- Lower skin of a 6.5 kg quadcopter's frame; an equal skin lies 35 mm above. 60 a year, outdoors.
- Datum: rotor centre, +y to the nose, mm. Points repeat at -x.
- Body edge: (9,417), (34,409), (44.5,399), (110,14), (100,-72), (74.5,-252), ending at y=-290.
- Arms at 45°: M3 clamp threads at radii 137 and 203, 17 either side. Each arm puts 175 N into this skin, and opposite arms twist it.
- M3 posts: (49,335), (80.5,150), (94.8,66), (94.8,-62), (49,-56), (49,-280).
- Legs, about y=206 and -167: M3 at (47.5,±9.5), (56.5,0); 400 N at x=115.
- Cover screws, M3: (39.3,392), (58.4,280), (99.4,39), (97.4,-40), each with 2 mm pegs 4.8 either side along the edge; (84.5,-245.5), peg (81,-237).
- Circuit board, M3: (39,91), (39,-15). Range sensor, M3: (14,140).
- Soft mounts, 7 mm necks: (33,298), (19,378). Their plate, 84 wide at y=295, must not fall through.
- Gimbal post, 35 wide, passes at y=260 to 284.
- Aerial studs, 7 mm: (62,-15), (0,206).

The skin has to carry arm loads in its own plane and reach many fixings, with as little metal as possible. I cut it by laser from 1.5 mm 7075-T6, break the edges and anodise it. One flat cut makes the outline, windows and holes together, and 7075 leaves the most margin round the leg screws, where a landing bends the sheet.

Ears run out to radius 208, just past the outer clamps. Braces in front and trusses behind tie them back to the body, so an ear can't swing sideways.

The windows come last. They leave two straps, 15.6 mm wide, crossing at the centre from each arm to the opposite one; these resist the twist. The front window lets the gimbal post through but narrows to 48 mm at y = 291 to 305, so the soft-mounted plate above is caught there.

M3 holes are 3.4 mm. Cover screws get 3.8 and pegs 2.3, because the pegs place the covers.

CAD program (build123d, mm):

```python
"""Bottom plate."""

import math
from build123d import *

M3_CLEAR = 3.4
M3_COARSE = 3.8
PLATE = 1.5
NOSE = [(9, 417), (34, 409)]
RIM = [(44.5, 399), (110, 14), (100, -72), (74.5, -252), (70.5, -296)]  # right edge of the body, nose to tail
Y_TRUSS = RIM[3][1]
Y_PLATE_END = -290
EAR_END, EAR_HALF, EAR_CORNER = 208, 21, 15
Y_BRACE = 189
TRUSS = [(110.5, -171), (89.5, Y_TRUSS)]
BRACE_WINDOW = [(126, 154.5), (82.5, 179), (92.5, 125), (97, 125)]
TRUSS_WINDOWS = [[(125, -156), (102, -133), (97, -133), (94, -159.5), (108.5, -166)], [(106.5, -173), (93.5, -168), (86.5, -226.5), (92.5, -226.5)]]
TUBE_WINDOW_W, OUTER_WINDOW, INNER_WINDOWS = 15, (175, 199), {1: (139, 165), -1: (143, 165)}
CORNER_R = 2.5
RIM_INSET = 6.3  # screws and standoffs from the body's edge
Y_COVER_SCREWS = [392, 280, 39, -40]
CORNER_SCREW = (84.5, -245.5)
Y_WALL_POSTS = [335, 150, 66, -62]
BAY_POSTS = [(49, -56), (49, -280)]
R_SADDLES = (137, 203)
SADDLE_BOLTS = 34
PEG_HOLE = 2.3
BOSS_PEGS = 9.6
EAR_PEG = (81, -237)
Y_LEGS = (206, -167)
BRACKET_SCREWS = [(47.5, -9.5), (47.5, 9.5), (56.5, 0)]  # each goes into a standoff, so that both plates take the leg's moment
BARREL_D = 7
RANGEFINDER = ((36, 20, 22), (0, 140), (28, 0))
BOARD_Y = 38
BOARD_SCREWS = (78, 106)
WHIPS = {"telemetry": ((62, -15), 125), "control": ((-62, -15), 105), "video": ((0, 206), 85)}
ISOLATORS, PAYLOAD_T = [(33, 298), (19, 378)], 2
PAYLOAD_DAMPER = (16, 12, 1.4, 7, PAYLOAD_T)  # 4 x 1.5 N/mm under 0.47 kg: 18 Hz


def rim_x(y):
    """Half the body's width at y."""
    (x0, y0), (x1, y1) = next((pair for pair in zip(RIM, RIM[1:]) if y >= pair[1][1]), RIM[-2:])
    return x0 + (x1 - x0) * (y - y0) / (y1 - y0)


def rim_angle(y):
    """How far the right edge's outward normal is turned from +x at y."""
    return math.degrees(math.atan((rim_x(y - 0.5) - rim_x(y + 0.5))))


def inside_rim(y, inset=RIM_INSET):
    return rim_x(y) - inset / math.cos(math.radians(rim_angle(y))), y


def on_arm(r, v, fore=1):
    """A place on a right arm, r from the centre and v toward the body's nearer end; fore is 1 in front and -1 behind."""
    return (r - v) / math.sqrt(2), fore * (r + v) / math.sqrt(2)


def flipped(points):
    return [(-x, y) for x, y in points]


def both(points):
    return [*points, *flipped(points)]


def around(half):
    """A closed outline from its right half."""
    return [*half, *flipped(half)[::-1]]


def grid(centre, spacing):
    return sorted({(centre[0] + i * spacing[0] / 2, centre[1] + j * spacing[1] / 2) for i in (-1, 1) for j in (-1, 1)})


def outline(points, radius=0):
    """The face within points, its corners rounded."""
    turning = sum(a[0] * b[1] - b[0] * a[1] for a, b in zip(points, [*points[1:], points[0]]))
    face = Face(Wire.make_polygon(points if turning > 0 else points[::-1]))
    return face.fillet_2d(radius, face.vertices()) if radius else face


COVER_SCREWS = both([inside_rim(y) for y in Y_COVER_SCREWS])
WALL_POSTS = both([inside_rim(y) for y in Y_WALL_POSTS])
FRAME_POSTS = [*WALL_POSTS, *both(BAY_POSTS)]
COVER_HOLES = [*COVER_SCREWS, *both([CORNER_SCREW])]
COVER_BOSSES = [Pos(x, y) * Rot(0, 0, rim_angle(y) if x > 0 else 180 - rim_angle(y)) for x, y in COVER_SCREWS]
PEG_HOLES = [*(tuple((boss * Pos(*peg)).position)[:2] for boss in COVER_BOSSES for peg in grid((0, 0), (0, BOSS_PEGS))), *both([EAR_PEG])]
ROOT_BOLTS = both([on_arm(r, v * SADDLE_BOLTS / 2, fore) for fore in (1, -1) for r in R_SADDLES for v in (-1, 1)])
LEG_BOLTS = both([(x, y_leg + y) for y_leg in Y_LEGS for x, y in BRACKET_SCREWS])
STANDOFFS = [*FRAME_POSTS, *LEG_BOLTS]


def plate_outline():
    """Both plates: the body's rim, with the arms' ears, the front braces and the rear trusses."""
    y_root = 72
    half = [*NOSE, RIM[0], (rim_x(Y_BRACE), Y_BRACE), on_arm(EAR_END, EAR_CORNER), on_arm(EAR_END, -EAR_HALF), (rim_x(y_root - 1), y_root - 1), RIM[1],
            (rim_x(1 - y_root), 1 - y_root), on_arm(EAR_END, -EAR_HALF, -1), on_arm(EAR_END, EAR_CORNER, -1), *TRUSS, RIM[3], (rim_x(Y_PLATE_END), Y_PLATE_END)]
    inward = [half[k] for k in (3, 6, 8, 11, 13)]
    ears = [half[k] for k in (4, 5, 9, 10, 14)]
    face = outline(around(half))
    return face.fillet_2d(CORNER_R, [v for v in face.vertices() if any(math.dist((abs(v.X), v.Y), p) < 0.01 for p in inward + ears)])


def ear_windows():
    shapes = [BRACE_WINDOW, *TRUSS_WINDOWS]
    for fore in (1, -1):
        for near, far in (OUTER_WINDOW, INNER_WINDOWS[fore]):
            shapes.append([on_arm(r, v * TUBE_WINDOW_W / 2, fore) for r, v in ((near, -1), (far, -1), (far, 1), (near, 1))])
    return [outline(points, CORNER_R - 0.3) for shape in shapes for points in (shape, flipped(shape))]


def body_windows(sides, middles):
    """Lightening windows: pairs at the sides, and single ones given by their right half."""
    return [outline(points, 4) for points in (*sides, *map(flipped, sides), *map(around, middles))]


REAR_WINDOWS = [[(48, -76), (62, -76), (72, -88), (72, -122), (58, -142), (48, -142)], [(48, -194), (58, -194), (70, -208), (66, -242), (48, -242)]]
BOTTOM_SIDES = [[(14, 3), (67, 56), (86, 56), (95, 14), (92, -7), (18, -7), (14, -3)], [(34, -23), (90, -23), (87, -52), (63, -52)], *REAR_WINDOWS]
BOTTOM_WINDOWS = [[(10, 403), (10, 370), (34, 360), (42, 313), (24, 305), (24, 291), (46, 284), (53, 240), (38, 228), (38, 214)], [(38, 198), (38, 186), (58, 172), (58, 150)],
                  [(60, 132), (70, 122), (70, 98)], [(66, 84), (66, 77), (3, 14)], [(3, -14), (37, -48)], [(34, -70), (34, -161)], [(34, -173), (34, -278)]]


def unit_holes(*units):
    return [hole for _, centre, spacing in units for hole in grid(centre, spacing)]


windows = body_windows(BOTTOM_SIDES, BOTTOM_WINDOWS)
holes = [(M3_CLEAR, [*grid((0, BOARD_Y), BOARD_SCREWS), *unit_holes(RANGEFINDER)]), (PAYLOAD_DAMPER[3], both(ISOLATORS)), (BARREL_D + 0.3, [place for place, _ in WHIPS.values()])]

with BuildPart() as plate:
    with BuildSketch():
        add(plate_outline())
        add([*ear_windows(), *windows], mode=Mode.SUBTRACT)
        for d, places in ((M3_CLEAR, [*STANDOFFS, *ROOT_BOLTS]), (M3_COARSE, COVER_HOLES), (PEG_HOLE, PEG_HOLES), *holes):
            with Locations(*places):
                Circle(d / 2, mode=Mode.SUBTRACT)
    extrude(amount=PLATE)

result = plate.part
```
